We need a washer for the shaft ends in a bag sealing machine. An M4 button-head screw in the end of each shaft pulls it against a wheel, gear or disc and so keeps that part on its shoulder. On one wheel a knob's M4 stud does the same.

Nine of the ten places have a 10 mm bore to bridge. At the tenth the washer lies on the inner ring of a 6201 bearing, 12 mm bore and about 18 mm outside, and mustn't touch anything beyond that ring. At most places the shaft stops 0.5 mm below the face, and at the type wheel 4 mm below. Three of the gears are acetal, with a hub face 15.6 mm in diameter.

A 7 mm lock washer lies between screw and washer. The air is damp. At ten a machine we use 8000 a year.

A standard M4 washer is 9 mm across and would drop into the 10 mm bores, so this one is made specially. One size serves all ten places.

The outside diameter is 16 mm. That bridges the 12 mm bore with 2 mm to spare all round, and still stays on the bearing's inner ring. It also covers the whole 15.6 mm hub face of the acetal gears, which spreads the screw's force over the soft material.

The shaft's end doesn't support the middle, so the washer has to carry the screw's pull across the bore. It is 2 mm thick; at 1 mm the bending stress would be four times as high. The 4.5 mm hole clears the M4 thread.

At 8000 a year it is pierced and blanked from S235 strip in a compound die, which makes hole and rim in one stroke and keeps them concentric. Zinc plating protects it in the damp air.

The model, in build123d:

```python
"""End washer."""

from build123d import *

CLEAR = {3: 3.4, 4: 4.5, 5: 5.5, 6: 6.6, 8: 9, 10: 11, 12: 13}  # clearance holes
END_WASHER_T = 2


def outline(plane, points):
    """A closed outline through (u, v), or (u, v, corner radius)."""
    with BuildSketch(plane) as sketch:
        Polygon(*[p[:2] for p in points], align=None)
        for p in points:
            if len(p) > 2:
                fillet(sketch.vertices().sort_by_distance((*p[:2], 0))[0], p[2])
    return sketch.sketch


def turn(z, *steps, lead=0, mode=Mode.ADD):
    """Revolves (diameter, length) steps upward from z, with a lead-in chamfer at both ends."""
    points = [(0, z)]
    for d, length in steps:
        points += [(d / 2, z), (d / 2, z + length)][points[-1] == (d / 2, z):]
        z += length
    if lead:
        (r0, z0), (r1, z1) = points[1], points[-1]
        points = [points[0], (r0 - lead, z0), (r0, z0 + lead), *points[2:-1], (r1, z1 - lead), (r1 - lead, z1)]
    revolve(outline(Plane.XZ, [*points, (0, z)]), Axis.Z, mode=mode)


def bore(z, *steps):
    turn(z, *steps, mode=Mode.SUBTRACT)


inside = CLEAR[4]
outside = 16
length = END_WASHER_T

with BuildPart() as part:
    turn(0, (outside, length))
    bore(0, (inside, length))

result = part.part
```
